On a toy robot's chest, a bright yellow armour frame surrounds a red lit window on each side; this is the left one, 100,000 a year. Taking x from the robot's middle and height from the floor, it lies on a flat chest face within x 0 to 38 and 219 to 298 mm, and may stand 18 mm proud. The window piece fills an area from x 3 to 31.5 and 240 to 292 mm, and has two tabs 1.25 mm thick lying on the chest face, at x 8 to 18 above it, up to 294 mm, and x 7 to 16 below, down to 237.5 mm, which only this frame can hold down; the chest has seats 1.5 mm deep at (9.5, 230.5) and (27.5, 258), open to 2.6 mm screws from inside that reach 6 mm past the seat's floor, and children will pick at the edges.

No fastener should show or be reachable, so two 5.4 mm bosses on the back drop into the chest's seats and take screws from inside. The same screws hold the window: its tabs lie in recesses 1.3 mm deep under the frame, trapped with 0.05 mm of play, and it needs no fixing of its own.

The front is crowned and stands up to about 14 mm off the chest. Solid, that would sink and cool slowly, so two pockets are cored from behind, leaving about 2 mm of skin and a screw boss standing in each. A single depth under the bare crown wouldn't do: the skin would be 3.8 mm under the raised chin plate, shield and side blocks, which cover most of both pockets, so it could still sink there and would cool about 3.6 times as slowly as 2 mm. So the pockets go 1.8 mm deeper under these, keeping 1.2 to 2 mm in from their edges, and the screw holes run 10 mm deep, which keeps the bosses' roots from being solid lumps.

Solid bars about 4 mm wide round the window would be no better. The pockets therefore run to within 2 mm of it, and a channel from behind cores the bars above and outside it to walls of 1.2 to 2 mm. The walls next to the window still bear on its tabs, over 1.3 mm above and 2 mm below. Only the strip along the robot's middle stays solid: at most 2.7 mm wide, it's too narrow to core, and cools about 1.8 times as slowly as 2 mm.

Yellow ABS gives the colour right through, which saves spraying, and a scratch doesn't show. Rim, side blocks, ribs and rivets rise in steps of 0.8, 1.8 and 2.4 mm above the crown, all facing forward, so they come out of a plain mould.

CAD program (build123d, mm):

```python
"""Chest frame left. X runs from the robot's middle and Y up from the floor; Z runs forward from the plane where the body's shells part, so the chest face lies at Z = 40."""

import math
from bisect import bisect
from functools import cache
from itertools import accumulate
from build123d import *

FRONT = 1
WALL = 2
DRAFT, BOSS_DRAFT, END_DRAFT, LEAN = 0.7, 0.6, 1, 2.5  # pads, bosses, end walls, round skins at the parting
PILOT_D = 2.05
PILOT_DEPTH = 8
BOSS_D = 5.4


def outline(points, z=0, inset=0):
    """A closed outline through corners (x, y) or (x, y, radius), moved inward by inset."""
    if sum(a[0] * b[1] - b[0] * a[1] for a, b in zip(points, [*points[1:], points[0]])) < 0:
        points = points[::-1]
    spots, corners = [Vector(p[0], p[1], z) for p in points], []
    for k, spot in enumerate(spots):
        a, b = (spot - spots[k - 1]).normalized(), (spots[(k + 1) % len(spots)] - spot).normalized()
        spot += Vector(-a.Y - b.Y, a.X + b.X) * (inset / (1 + a.dot(b)))
        turn = math.atan2(a.cross(b).Z, a.dot(b))
        r = max(points[k][2] - inset * math.copysign(1, turn), 0.2) if points[k][2:] and points[k][2] else 0
        run, bulge = r * math.tan(abs(turn) / 2), r / math.cos(turn / 2) - r
        corners.append([spot - a * run, spot + (b - a).normalized() * bulge, spot + b * run] if r else [spot])
    edges = []
    for this, following in zip(corners, [*corners[1:], corners[0]]):
        edges += [Edge.make_three_point_arc(*this)] if this[1:] else []
        edges.append(Edge.make_line(this[-1], following[0]))
    return Wire(edges)


def rect(x0, x1, y0, y1, r=0):
    return [(x0, y0, r), (x1, y0, r), (x1, y1, r), (x0, y1, r)]


def stroke(a, b, width, r=0):
    """The outline of a bar from a to b."""
    k = width / 2 / math.dist(a, b)
    dx, dy = (a[1] - b[1]) * k, (b[0] - a[0]) * k
    return [(a[0] - dx, a[1] - dy, r), (b[0] - dx, b[1] - dy, r), (b[0] + dx, b[1] + dy, r), (a[0] + dx, a[1] + dy, r)]


def pad(points, tip, root, draft=DRAFT, inset=0):
    """A drafted prism that has the outline's size at its tip and grows toward its root."""
    grown = abs(root - tip) * math.tan(math.radians(draft))
    return Solid.make_loft([outline(points, tip, inset), outline(points, root, inset - grown)], ruled=True)


def peg(x, y, d, tip, root, draft=DRAFT):
    """A drafted round pin, of diameter d at its tip."""
    h, at = abs(root - tip), Plane((x, y, tip), x_dir=(0.6, 0.8, 0), z_dir=(0, 0, root - tip))
    return Solid.make_cone(d / 2, d / 2 + h * math.tan(math.radians(draft)), h, at) if draft else Solid.make_cylinder(d / 2, h, at)


def even(rows, count):
    """Rows at even steps, on curves that pass through the given ones and never overshoot them."""
    steps = [math.hypot(b[0] - a[0], max(abs(v - u) for u, v in zip(a[1:4], b[1:4]))) for a, b in zip(rows, rows[1:])]
    rates = [[(v - u) / h for u, v in zip(a, b)] for a, b, h in zip(rows, rows[1:], steps)]
    slopes = [rates[0], *([2 * p * q / (p + q) if p * q > 0 else 0 for p, q in zip(a, b)] for a, b in zip(rates, rates[1:])), rates[-1]]
    out = []
    for i in range(count):
        s, k = i * sum(steps) / (count - 1), 0
        while k < len(steps) - 1 and s > steps[k]:
            s, k = s - steps[k], k + 1
        t, h = s / steps[k], steps[k]
        out.append([(1 + 2 * t) * (1 - t) ** 2 * a + t * (1 - t) ** 2 * h * p + t * t * (3 - 2 * t) * b + t * t * (t - 1) * h * q for a, b, p,
            q in zip(rows[k], rows[k + 1], slopes[k], slopes[k + 1])])
    return out


def section(y, x0, x1, depth, n, side, tilt, past):
    """Half a superellipse from x0 to x1 that leans in by the draft and runs a little past the parting."""
    half, slope = (x1 - x0) / 2, math.tan(math.radians(LEAN))
    turns = [k * math.pi / 200 for k in range(201)]
    fine = [(half + past * slope, -past), *(((half - slope * z) * math.copysign(abs(math.cos(t)) ** (2 / n), math.cos(t)), z) for t in turns
        for z in [depth * abs(math.sin(t)) ** (2 / n)]), (-half - past * slope, -past)]
    run, points = [0, *accumulate(math.dist(a, b) for a, b in zip(fine, fine[1:]))], []
    for k in range(19):
        s = run[-1] * k / 18
        i = min(bisect(run, s), len(run) - 1) - 1
        x, z = (a + (b - a) * (s - run[i]) / (run[i + 1] - run[i]) for a, b in zip(fine[i], fine[i + 1]))
        points.append(Vector(x0 + half + x, y + tilt * z, side * z))
    ways = [Vector(-slope, tilt * way, side * way).normalized() * (run[-1] / 18) for way in (1, -1)]
    return Wire([Edge.make_spline(points, ways, parameters=list(range(19)), scale=False), Edge.make_line(points[-1], points[0])])


@cache
def body(rows, side=FRONT, grow=0, ends=None):
    """Half a sculpted link through rows (y, x0, x1, front depth, rear depth, fullness), grown by a relief's height or shrunk by a wall; ends: how far each end moves out."""
    rows = even([(*r[:3], r[3 if side > 0 else 4], r[5]) for r in rows], 2 * len(rows) + 3)
    wires, last, ends = [], len(rows) - 1, ends or (grow, grow)
    for k, row in enumerate(rows):
        a, b = rows[max(k - 1, 0)], rows[min(k + 1, last)]
        slopes = [way * (b[i] - a[i]) / (b[0] - a[0]) for i, way in ((1, -1), (2, 1), (3, 1))]
        mean = sum(slopes) / 3
        shift = -grow * mean / math.hypot(1, mean)
        sizes = [row[i] + way * (grow * math.hypot(1, s) + s * shift) for (i, way), s in zip(((1, -1), (2, 1), (3, 1)), slopes)]
        wires.append([row[0] + shift, *sizes, row[4]])
    low, high = rows[0][0] - ends[0] - wires[0][0], rows[-1][0] + ends[1] - wires[-1][0]
    ease = lambda k: max(0, 1 - 2 * k / last) ** 2
    tilt = math.tan(math.radians(END_DRAFT))
    return Solid.make_loft([section(w[0] + low * ease(k) + high * ease(last - k), *w[1:], side, tilt * (1 - 2 * k / last), 4 - 0.3 * grow) for k,
        w in enumerate(wires)])


def within(shapes, limit):
    return [s for shape in shapes for s in Compound(shape.intersect(limit) or []).solids()]


def put(*shapes):
    add(list(shapes), clean=False)


def cut(*shapes):
    add(list(shapes), mode=Mode.SUBTRACT, clean=False)


def dot(x, y, d):
    """The outline of a rivet's head."""
    return rect(x - d / 2, x + d / 2, y - d / 2, y + d / 2, 0.45 * d)


def boss(x, y, z, side, root=60):
    return peg(x, y, BOSS_D, z, side * root, BOSS_DRAFT)


def pilot(x, y, z, side, depth=PILOT_DEPTH):
    lead = Solid.make_cone(PILOT_D / 2 + 0.5, PILOT_D / 2 - 0.1, 0.6, Plane((x, y, z - side * 0.1), z_dir=(0, 0, side)))
    return peg(x, y, PILOT_D - depth * 0.018, z + side * depth, z - side, 0.52).fuse(lead)


CHEST_Z = 40
DOOR = [(0.3, 296), (26, 296), (35, 287), (35, 276), (36.5, 276), (36.5, 239), (27, 239), (28, 236), (12, 221), (0.3, 221)]
SIDE_BLOCKS = [(240, 250.5), (252, 263), (264.5, 275)]  # steps on the frame's outer edge; the lower two are ribbed
PANEL = [(3, 292), (24, 292), (31.5, 285.5), (31.5, 278), (22, 278), (20, 240), (3, 240)]
PANEL_TABS = [rect(8, 18, 291, 294), rect(7, 16, 237.5, 241)]
CROWN = ((214, -60, 60, 45, 45, 2.4), (236, -60, 60, 51, 51, 2.4), (260, -60, 60, 53, 53, 2.4), (284, -60, 60, 50.5, 50.5, 2.4), (302, -60, 60, 45, 45, 2.4))
FRAME_SCREWS = [(9.5, 230.5, 38.5), (27.5, 258, 38.5)]


@cache
def make_chest_frame_left():
    crown = lambda grow: body(CROWN, FRONT, grow)
    pockets = {0: [[(2, 222.8), (11.3, 222.8), (25.4, 236.2), (25, 239), (22, 239), (20.5, 238), (2, 238)],
            [(22, 241), (35, 241), (35, 274), (33.2, 276), (23.9, 276)]],  # under the bare crown
        0.8: [[(1.6, 293.3), (24.5, 293.3), (32.75, 286.1), (32.75, 278), (33.75, 278), (33.75, 286.45), (25.5, 294.7), (1.6, 294.7)]],  # channel in the bars above and outside the window
        1.8: [[(5.2, 225.7), (10.3, 225.7), (19.7, 234.5), (5.2, 234.5)],
            [(22.3, 242.7), (23.3, 242.7), (28.3, 250.6, 12), (28.3, 265.4, 12), (24.9, 271), (23.8, 271)],
            *(rect(33.4, 34.8, low + 1.4, high - 1.4) for low, high in SIDE_BLOCKS)]}  # deeper under chin plate, shield, side blocks
    with BuildPart() as frame:
        put(*within([pad(DOOR, 56, CHEST_Z, 0.6, 0.17)], crown(0)))
        relief = {0.8: [[(1.2, 293.6), (24.7, 293.6), (33.1, 286.2), (33.1, 276.4), (23.5, 276.4), (21.6, 238.4), (1.2, 238.4)]],  # rim round the panel
            1.8: [[(19.5, 240.5), (24.5, 240.5), (30.5, 250, 14), (30.5, 266, 14), (25, 275), (21, 275)], [(3, 223.5), (11.2, 223.5), (24.5, 236), (3, 236)],
                *(rect(32, 36.2, *y) for y in SIDE_BLOCKS)],  # shield, chin plate, side blocks
            2.4: [*(dot(x, y, 2.4) for x, y in ((5.5, 226), (10, 226), (5.5, 233.4), (24.3, 245), (25.3, 268.5))), stroke((25.6, 249), (26.3, 264.5), 2.2, 0.9),
                *(rect(32.3, 35.9, low + up, low + up + 1.5) for low, _ in SIDE_BLOCKS[:2] for up in (1.8, 4.6, 7.4))]}  # rivets, bead and ribs
        for rise, outlines in relief.items():
            put(*within([pad(o, 56, CHEST_Z + 1, 0.6, 0.3) for o in outlines], crown(rise)))
        cut(pad(PANEL, CHEST_Z - 1, 58, 0.6))
        for rise, outlines in pockets.items():
            cut(*within([pad(o, 56, CHEST_Z - 1, 0.6, 0.15) for o in outlines], crown(rise - WALL)))
        put(*within([boss(*s, FRONT) for s in FRAME_SCREWS], crown(-0.1)))  # the bosses end inside the skin
        cut(*(pilot(*s, FRONT, 10) for s in FRAME_SCREWS), *(pad(o, CHEST_Z + 1.3, CHEST_Z - 1, 0, -0.15) for o in PANEL_TABS))
    return frame.part


result = make_chest_frame_left()
```
